Please design the shaft that turns a wafer arm's shoulder pulley in vacuum from a motor in air. It carries 3.2 N m, 14 at peak. We build 120 a year.

Heights count from its vacuum end:
- −0.5 to 11.5: pulley, bore tapering 1:10 from 13.92 to 15.12 mm, key 3 x 3 x 8, drawn on by an M6 screw and washer
- 13 to 18: bearing 6802, bore 15
- 18 to 36: magnetic-fluid seal for a 14 mm track; its flux returns through the shaft
- 36 to 110: surrounding tube, bore 18
- 110 to 115: bearing 6801, bore 12
- 115 to 130.5: M12x1 preload nut, a 2 mm vane at 122.5 whose bore has a flat 5.2 mm from the axis, and an M12x1 nut
- 131.5 to 140.5: slip ring, bore 10
- from 141.5: coupling hub, bore 10, 13 long

The shaft enters the fitted seal with its air end first, the 6802 already on it.

The seal decides the material: its flux must return through the shaft, so it has to be magnetic, and it must not rust. Stainless 420 does both. The shaft is turned, then taper, seats and track are ground in one setting so that they run true to each other.

Because the air end passes through the seal first, the working diameters fall in that direction: 15 at the bearing, 14 at the track, 13 along the body, 12 at the thread, 10 at the coupling. Nothing scrapes the seal.

The weakest section is the 10 mm end: 16 x 14,000 / (π x 10³) = 71 MPa at peak torque.

The taper grows from 14 to 15.15 mm and is 0.03 mm larger than the pulley's bore. The M6 screw draws the pulley about 0.3 mm up to a 17.5 mm collar, so friction carries the torque without play and the key backs it up. A flat 5.1 mm from the axis clocks the vane.

The part in build123d (millimetres):

```python
"""Inner shaft."""

import math
from build123d import *

PITCH = {2: 0.4, 2.5: 0.45, 3: 0.5, 4: 0.7, 5: 0.8, 6: 1}
POINT = 140  # drill point
LEAD = 0.3  # lead-in chamfer
PRESS = 0.01
DOWEL_FIT = 0.02
SHOULDER_BEARING = (15, 24, 5)
SMALL_BEARING = (12, 21, 5)
SHOULDER_BEARING_Z = 54
TOP_BEARING_Z = 151
INNER_TRACK = 14
INNER_BODY = 13
INNER_COLLAR = 17.5
INNER_SEAL_L = 18
INNER_SEAL_Z = SHOULDER_BEARING_Z + SHOULDER_BEARING[2]
INNER_Z, INNER_END, INNER_TOP, INNER_END_D = 41, 172.5, 196, 10
TAPER_D = 14
TAPER_L = 11.5
TAPER_RATIO = 10
HUB_KEY_W = 3
HUB_KEY_L = 8
HUB_KEY_Z = 5.5
HUB_KEY_FLOOR = 5.6
VANE_2_Z = 163.5
VANE_FLAT = 5.1
END_THREAD = 10.5


def outline(profile):
    """The (r, z) corners of a turned section from its (diameter, z) or (diameter, z, chamfer) corners."""
    points = []
    for k, (d, z, *c) in enumerate(profile):
        for e, w, *_ in (profile[k - 1], profile[(k + 1) % len(profile)]) if c else ():
            run = math.hypot((e - d) / 2, w - z)
            points.append((d / 2 + (e - d) / 2 * c[0] / run, z + (w - z) * c[0] / run))
        points += [] if c else [(d / 2, z)]
    return points


def section(profile):
    with BuildSketch(Plane.XZ) as sketch:
        Polygon(*outline(profile), align=None)
    return sketch.sketch


def turned(profile):
    with BuildPart() as part:
        revolve(section(profile), Axis.Z)
    return part.part


def cone(d):
    return d / 2 / math.tan(math.radians(POINT / 2))


def drilled(d, thread):
    """How deep the tap drill goes at its full diameter."""
    return thread + 2 * PITCH[d]


class TappedHole(BasePartObject):
    def __init__(self, d, thread):
        core, deep = d - PITCH[d], drilled(d, thread)
        super().__init__(turned([(0, 0), (d, 0), (d, -thread), (core, -thread), (core, -deep), (0, -deep - cone(core))]), mode=Mode.SUBTRACT)


def below(z):
    return Plane((0, 0, z), x_dir=(1, 0, 0), z_dir=(0, 0, -1))


def keyway(length, width, floor, z):
    with BuildSketch(Plane.YZ.offset(floor)) as sketch:
        with Locations((0, z)):
            SlotOverall(length, width, rotation=90)
    return sketch.sketch


NUT_Z = TOP_BEARING_Z + SMALL_BEARING[2]
NUT_BORE = 2
INNER_RELIEF = 10.4


def taper_d(z):
    return TAPER_D + z / TAPER_RATIO


INNER_SEAT, INNER_TRACK_Z, INNER_BODY_Z = SHOULDER_BEARING_Z - INNER_Z, INNER_SEAL_Z - INNER_Z, INNER_SEAL_Z + INNER_SEAL_L + 1 - INNER_Z
TOP_SEAT_Z, INNER_THREAD, INNER_FLAT_Z = TOP_BEARING_Z - 0.3 - INNER_Z, NUT_Z + NUT_BORE - 0.5 - INNER_Z, VANE_2_Z - 0.5 - INNER_Z
INNER_STEP, INNER_L, SHOULDER_SEAT = INNER_END - INNER_Z, INNER_TOP - INNER_Z, SHOULDER_BEARING[0] + PRESS / 2  # the seat is k5
INNER_SHAFT = [(0, 0), (TAPER_D, 0, 0.5), (taper_d(TAPER_L), TAPER_L), (INNER_COLLAR, TAPER_L), (INNER_COLLAR, INNER_SEAT), (SHOULDER_SEAT, INNER_SEAT),
               (SHOULDER_SEAT, INNER_TRACK_Z, LEAD), (INNER_TRACK, INNER_TRACK_Z), (INNER_TRACK, INNER_BODY_Z), (INNER_BODY, INNER_BODY_Z + 2), (INNER_BODY, TOP_SEAT_Z),
               (12, TOP_SEAT_Z), (12, INNER_THREAD - 2), (INNER_RELIEF, INNER_THREAD - 2), (INNER_RELIEF, INNER_THREAD), (12, INNER_THREAD), (12, INNER_STEP, 0.7),
               (INNER_END_D, INNER_STEP), (INNER_END_D, INNER_L, 0.5), (0, INNER_L)]

with BuildPart() as shaft:
    revolve(section(INNER_SHAFT), Axis.Z)
    extrude(keyway(HUB_KEY_L, HUB_KEY_W - DOWEL_FIT, HUB_KEY_FLOOR, HUB_KEY_Z), HUB_KEY_W, mode=Mode.SUBTRACT)
    with Locations((VANE_FLAT, 0, INNER_FLAT_Z)):  # the flat that clocks the rotation vane
        Box(INNER_BODY, INNER_BODY, INNER_L, align=(Align.MIN, Align.CENTER, Align.MIN), mode=Mode.SUBTRACT)
    with Locations(below(0)):
        TappedHole(6, END_THREAD)

result = shaft.part
```
